Each finger of a robot gripper is made of two steel cheeks, 4 mm thick and 14 mm apart. I need the piece between their tips that touches the workpiece. Both cheeks have two 3 mm holes in line, 4 and 11 mm from the tip, for spring pins 22 mm long. At the tip, the cheeks' gripping edge lies 4.5 mm in front of the holes, and it falls back from there; the cheeks themselves must not touch the work. Behind the holes they reach 5 mm at the tip.

Three fingers close on round parts, 70 to 154 mm in diameter, each with 700 N. The parts are steel blanks and turned pieces, wet with coolant. The piece must be replaceable on a bench. A hand has six fingers, so 1,200 a year.

One flat face suits every diameter from 70 to 154 mm, since it always meets a round part along a line. So the pad is a plain block, 10 x 15 x 14 mm. Its gripping face lies 5 mm in front of the holes, which puts it 0.5 mm proud of the cheeks at the tip and more below.

I take C45 bright flat bar. It is harder than mild steel where blanks rub on it, its faces are already good enough, and sawing leaves little else to do at 1,200 a year.

Two reamed 3 mm holes run through the 14 mm, 7 mm apart. Two pins stop the pad from turning, and each is held in both cheeks: 700 N over four shear planes is 175 N each. The upper hole keeps 2.5 mm of steel to the tip. Driving the pins out changes the pad. It is tumbled to take off the saw burr and blackened against rust.

The model, in OpenSCAD:

```openscad
// Finger pad, drawn where it stands in the gripper: x runs outward from the gripper's axis, y up along the finger, and z from cheek to cheek.
// The gripping face is at x = 38, the holes are at x = 43, and the tip is at y = 188.

$fn = 96;

RAIL_WIDTH = 14;
FINGER_TIP = 188;
PAD = [10, 15];
PAD_PINS = [[43, 177], [43, 184]];
PAD_PIN = 3;  // two spring pins are all that holds a pad between its cheeks
PART_NECK_R = 38;
eps = 0.01;

module pad_holes() {
    for (p = PAD_PINS)
        translate([p[0], p[1], -eps])
            cylinder(d = PAD_PIN, h = RAIL_WIDTH + 2 * eps);
}

difference() {
    translate([PART_NECK_R, FINGER_TIP - PAD[1], 0])
        cube([PAD[0], PAD[1], RAIL_WIDTH]);
    pad_holes();
}
```
